Hide and shield the front half of a robot's force sensor from knocks and splashes, without ever touching the sensed side. Taking the floor and the robot's upright axis as datum, the floor plate is 346 mm square and 38 mm high, and the sensed plate above it is 284 mm square; a bracket 36 mm wide stands on each side with its outer face 183.6 mm from the axis and offers one M4 thread, 156 mm up and 12 mm ahead of the middle plane, where a rear half meets this one. The next cover begins 199 mm up, everything must stay within 300 mm of the axis, strips 20 mm wide and 4 mm thick will be cemented inside both side edges to bear on the brackets, and 400 are needed a year.

This is a large, unloaded shell in modest numbers, so it is vacuum-formed from black ABS, 3 mm thick, over a one-sided mould. It is half of a 374 mm square. Its front wall leaves 42 mm to the sensed plate, so a knock that dents the wall doesn't reach it.

The mould releases toward the seam. The side walls therefore close in by 1.2° on their way to the front. The front corners are cut back to a 251 mm radius about the axis, and the edges there are rounded by 12 mm.

The shell runs from 26 to 197 mm above the floor, which leaves 2 mm to the next cover. It ends 0.5 mm short of the middle plane. One 4.5 mm hole in each side takes its screw. Two screws on one line would let the shell tip, and the cemented strips prevent that.

The model, in CadQuery:

```python
"""Lower front shroud."""

import math
import cadquery as cq

DRAFT = 1.2  # least draft in degrees
SLOPE = math.tan(math.radians(DRAFT))
CLEARANCE = 4.5  # hole for an M4 screw

SHROUD_WALL, SHROUD_HALF, SHROUD_LEVELS, SEAM = 3, 187, (26, 198, 513), 0.5  # this shell's foot, its joint with the next cover, and that cover's top
BULLET = 251
SHROUD_SCREWS = (156, 234, 466)
SCREW_PAIR = 12

low = SHROUD_LEVELS[0]
high = SHROUD_LEVELS[1] - 1


def shroud_plan(half):
    """The square of a shroud; its sides fall away from the seam, for draft."""
    side = half - half * SLOPE
    return [(half, side), (0, half), (-half, side), (-half, -side), (0, -half), (half, -side)]


def lower_shroud_body(wall):
    base = cq.Workplane("XY", origin=(0, 0, low))
    bullet = base.circle(BULLET - wall).extrude(high - low)
    return (
        base.polyline(shroud_plan(SHROUD_HALF - wall)).close().extrude(high - low)
        .intersect(bullet)
        .edges("|Z").filter(lambda e: abs(e.Center().x) > 1)
        .fillet(12 - wall)
    )


outer = lower_shroud_body(0)
inner = lower_shroud_body(SHROUD_WALL)
front = (
    cq.Workplane("XY", origin=(SEAM, 0, low))
    .box(300 - SEAM, 600, high - low, centered=(False, True, False))
)
holes = (
    cq.Workplane("XZ")
    .center(SCREW_PAIR, SHROUD_SCREWS[0])
    .circle(CLEARANCE / 2)
    .extrude(SHROUD_HALF + 10, both=True)
)

result = outer.cut(inner).intersect(front).cut(holes)
```
